A freely turning trailing wheel needs a fixed axle that is held at its inner end only. Distances are from the wheel's middle plane, positive outward. The supporting arm is a 50 × 50 × 3 mm tube centred at −185 mm, and the axle is fixed in it permanently. Two 25 × 52 × 15 mm ball bearings in the hub start at −62 and −17 mm, with a spacer between their inner rings. A 3 mm washer and a 24 mm high M20 lock nut clamp the inner rings from outside, under a dust cap that leaves room to +31 mm. The wheel brings 1,630 N upward and up to 1,362 N rearward in its middle plane. It runs in mud and water, and 40 are wanted yearly.

Both forces together make 2,124 N. From the wheel's middle to the arm's near face is 160 mm, so the axle bends there with 340 N m.

A 32 mm root has a section modulus of 3,217 mm³ and sees 106 MPa. At the inner bearing's shoulder the lever is 62 mm, and the 25 mm seat sees 86 MPa. S355 carries both and welds to the arm without preheating.

The root passes through both walls of the arm and stands 4 mm proud behind it, so that it can be welded on each side. Its outer end, at −62 mm, is the shoulder for the inner bearing.

The seat stops at −4 mm, 2 mm inside the outer bearing's face, so the nut clamps the rings and spacer and not the step. The M20 end reaches +29 mm, 4 mm beyond the nut and still inside the cap.

The axle is turned from bar and the bearing seat is ground.

The model, in build123d:

```python
"""Stub axle."""

import math
from build123d import *

CHAMFER = 1
MEDIUM_TUBE = (60, 60, 3)
ARM_TUBE = (50, 50, 3)
BLOCK_RING = 49.2
PORTAL_TUBE = MEDIUM_TUBE[0]
PIN_D, PIN_ROOT_D, PIN_COLLAR_D, PIN_COLLAR = 45, 40, 52, 8
WELD_PROUD = 4
PILOT_PLAY = 0.2
LEG_FOOT = 660
FOOT_BORE = 55.5
CASTER_PILOT = 60
YOKE_Z = 595
YOKE_LOW = YOKE_Z - MEDIUM_TUBE[0] / 2
ARM_Y = 185
LOWER_BEARING, UPPER_BEARING = (30, 55, 17), (25, 47, 15)  # taper rollers 32006 and 32005
KINGPIN_ROOT_D, KINGPIN_STEP = 38, 100
SWIVEL_SEAL = (KINGPIN_ROOT_D, LOWER_BEARING[1], 7)
SLIP = 0.04  # off the shaft of a sliding fit
SLEEVE_D, SLEEVE_LENGTH, SLEEVE_WAIST, SLEEVE_HEAD = FOOT_BORE - SLIP, 150, 36, (68, 30)
SLEEVE_FIT, SLEEVE_NOSE_D = 128, 53  # above its fit the sleeve clears the leg's butt weld
SLEEVE_Z = LEG_FOOT - SLEEVE_HEAD[1]
SWIVEL_LOW, SWIVEL_HIGH = SWIVEL_SEAL[2] + 1, SLEEVE_LENGTH - UPPER_BEARING[2]  # undersides of the bearings in the sleeve
CAGE_RELIEF = 3
STUB_ROOT_D, AXLE_THREAD, AXLE_THREAD_LENGTH = 32, 20, 31
HUB_BEARING = (25, 52, 15)  # 6205-2RS
HUB_IN, HUB_OUT, HUB_D, HUB_WAIST, HUB_FLANGE = -64, 8, 62, 46, (126, 12)  # from the wheel's middle plane
HUB_BEARING_Z = (-62, -17)
DRIVE_PILOT = 67
PLATE_BORE = 90
WHEEL_BEARING = (35, 62, 18)  # taper roller 32007
WHEEL_SEAL = (45, WHEEL_BEARING[1], 8)
WHEEL_BEARING_Z = (-5, 66)  # the inner one is flush with the housing, so that a hook spanner reaches its nut
HOUSING_LENGTH, HOUSING_D, HOUSING_WAIST, HOUSING_FLANGE, HOUSING_SPIGOT = 93, 84, 55, (150, 14), 5
COLLAR_Z = WHEEL_BEARING_Z[1] + WHEEL_BEARING[2]
HUB_SEAT_Z, HUB_FACE_Z, HUB_END_Z = 96, 150, 156
DRIVE_HUB_D, DRIVE_HUB_FLANGE = 54, (138, 12)
TAIL_Z, THREAD_Z, SHAFT_END_Z = -75, -16, HUB_END_Z - 2
HUB_PILOT, HUB_SPLINE_Z = (38, 108), 115  # diameter and end of the pilot that centres the hub; where the hub's teeth start
TAIL_SPLINE, HUB_SPLINE = (26, 32, 6), (28, 34, 7)  # DIN ISO 14, flank-centred: minor and major diameter, tooth width
SPLINE_RELIEF = 0.3
MAST_D = 20
MAST_LENGTH = 160
MAST_THREAD = (15.875, 22)


def half_section(points):
    """The sketch that a round piece is revolved from; points are (diameter, z)."""
    with BuildSketch(Plane.XZ) as section:
        with BuildLine():
            Polyline([(d / 2, z) for d, z in points], close=True)
        make_face()
    return section.sketch


def stepped(start, *steps, inside=False):
    """A profile of (diameter, end) steps from start, with a chamfer on each corner that stands out."""
    way, points, z = 1 if inside else -1, [], start
    for k, (d, end) in enumerate(steps):
        before, after = (steps[k - 1][0] if k else None), (steps[k + 1][0] if k + 1 < len(steps) else None)
        edge = lambda other: CHAMFER / 2 if other is None else min(CHAMFER / 2, max(way * (other - d), 0) / 2)
        points += [(d + way * 2 * edge(before), z), (d, z + edge(before)), (d, end - edge(after)), (d + way * 2 * edge(after), end)]
        z = end
    return [p for k, p in enumerate(points) if k == 0 or math.dist(p, points[k - 1]) > 1e-6]


LOWER_SEAT, UPPER_SEAT, WHEEL_SEAT = LOWER_BEARING[1] - 0.06, UPPER_BEARING[1] - 0.06, WHEEL_BEARING[1] - 0.07  # the cups are pressed in against shoulders
HUB_SEAT = HUB_BEARING[1] - 0.015  # M7
SHAFT_SEAT, SHAFT_THREAD_END = WHEEL_BEARING[0] + 0.01, WHEEL_BEARING_Z[0] + 1  # k5, so that the nut can still move the inner cone
KINGPIN_TOP = SLEEVE_Z + SLEEVE_LENGTH
STUB_NUT_Z = HUB_BEARING_Z[1] + HUB_BEARING[2]
PIN_END = PORTAL_TUBE / 2 + PIN_COLLAR + BLOCK_RING - 1
TURNED = {
    "pivot_pin": (stepped(-PORTAL_TUBE / 2 - WELD_PROUD, (PIN_ROOT_D, PORTAL_TUBE / 2), (PIN_COLLAR_D, PORTAL_TUBE / 2 + PIN_COLLAR), (PIN_D, PIN_END)), None),
    "kingpin": (stepped(YOKE_LOW - WELD_PROUD, (KINGPIN_ROOT_D, SLEEVE_Z + SWIVEL_LOW), (LOWER_BEARING[0], SLEEVE_Z + KINGPIN_STEP),
                        (UPPER_BEARING[0], KINGPIN_TOP - 2), (AXLE_THREAD, KINGPIN_TOP + AXLE_THREAD_LENGTH)), None),
    "stub_axle": (stepped(-ARM_Y - ARM_TUBE[1] / 2 - WELD_PROUD, (STUB_ROOT_D, HUB_BEARING_Z[0]), (HUB_BEARING[0], STUB_NUT_Z - 2),
                          (AXLE_THREAD, STUB_NUT_Z + AXLE_THREAD_LENGTH)), None),
    "swivel_sleeve": (stepped(0, SLEEVE_HEAD, (SLEEVE_D, SLEEVE_FIT), (SLEEVE_NOSE_D, SLEEVE_LENGTH)),
                      stepped(0, (LOWER_SEAT, SWIVEL_LOW + LOWER_BEARING[2]), (LOWER_BEARING[1] - 7, SWIVEL_LOW + LOWER_BEARING[2] + CAGE_RELIEF),
                              (SLEEVE_WAIST, SWIVEL_HIGH - CAGE_RELIEF), (UPPER_BEARING[1] - 7, SWIVEL_HIGH), (UPPER_SEAT, SLEEVE_LENGTH), inside=True)),
    "caster_hub": (stepped(HUB_IN, (HUB_D, -HUB_FLANGE[1]), (HUB_FLANGE[0], 0), (CASTER_PILOT - PILOT_PLAY, HUB_OUT)),
                   stepped(HUB_IN, (HUB_SEAT, HUB_BEARING_Z[0] + HUB_BEARING[2]), (HUB_WAIST, HUB_BEARING_Z[1]), (HUB_SEAT, HUB_OUT), inside=True)),
    "hub_spacer": (stepped(HUB_BEARING_Z[0] + HUB_BEARING[2], (32, HUB_BEARING_Z[1])), stepped(HUB_BEARING_Z[0] + HUB_BEARING[2], (25.5, HUB_BEARING_Z[1]), inside=True)),
    "bearing_housing": (stepped(-HOUSING_SPIGOT, (PLATE_BORE - SLIP, 0), HOUSING_FLANGE, (HOUSING_D, HOUSING_LENGTH)),
                        stepped(-HOUSING_SPIGOT, (WHEEL_SEAT, WHEEL_BEARING_Z[0] + WHEEL_BEARING[2]), (HOUSING_WAIST, WHEEL_BEARING_Z[1]),
                                (WHEEL_SEAT, HOUSING_LENGTH), inside=True)),
    "wheel_shaft": (stepped(TAIL_Z, (TAIL_SPLINE[1] - SPLINE_RELIEF, THREAD_Z), (WHEEL_BEARING[0], SHAFT_THREAD_END), (SHAFT_SEAT, COLLAR_Z), (WHEEL_SEAL[0], HUB_SEAT_Z),
                            (HUB_PILOT[0] - SLIP, HUB_PILOT[1]), (HUB_SPLINE[1] - SPLINE_RELIEF, SHAFT_END_Z)), None),
    "drive_hub": (stepped(HUB_SEAT_Z, (DRIVE_HUB_D, HUB_FACE_Z - DRIVE_HUB_FLANGE[1]), (DRIVE_HUB_FLANGE[0], HUB_FACE_Z), (DRIVE_PILOT - PILOT_PLAY, HUB_END_Z)),
                  stepped(HUB_SEAT_Z, (HUB_PILOT[0], HUB_SPLINE_Z), (HUB_SPLINE[0], HUB_END_Z), inside=True)),
    "mast": (stepped(0, (MAST_D, MAST_LENGTH), (MAST_THREAD[0], MAST_LENGTH + MAST_THREAD[1])), None),
}


def turned_section(name):
    outside, bore = TURNED[name]
    return half_section(outside + (bore[::-1] if bore else [(0, outside[-1][1]), (0, outside[0][1])]))


name = "stub_axle"

with BuildPart() as piece:
    revolve(turned_section(name), Axis.Z)

result = piece.part
```
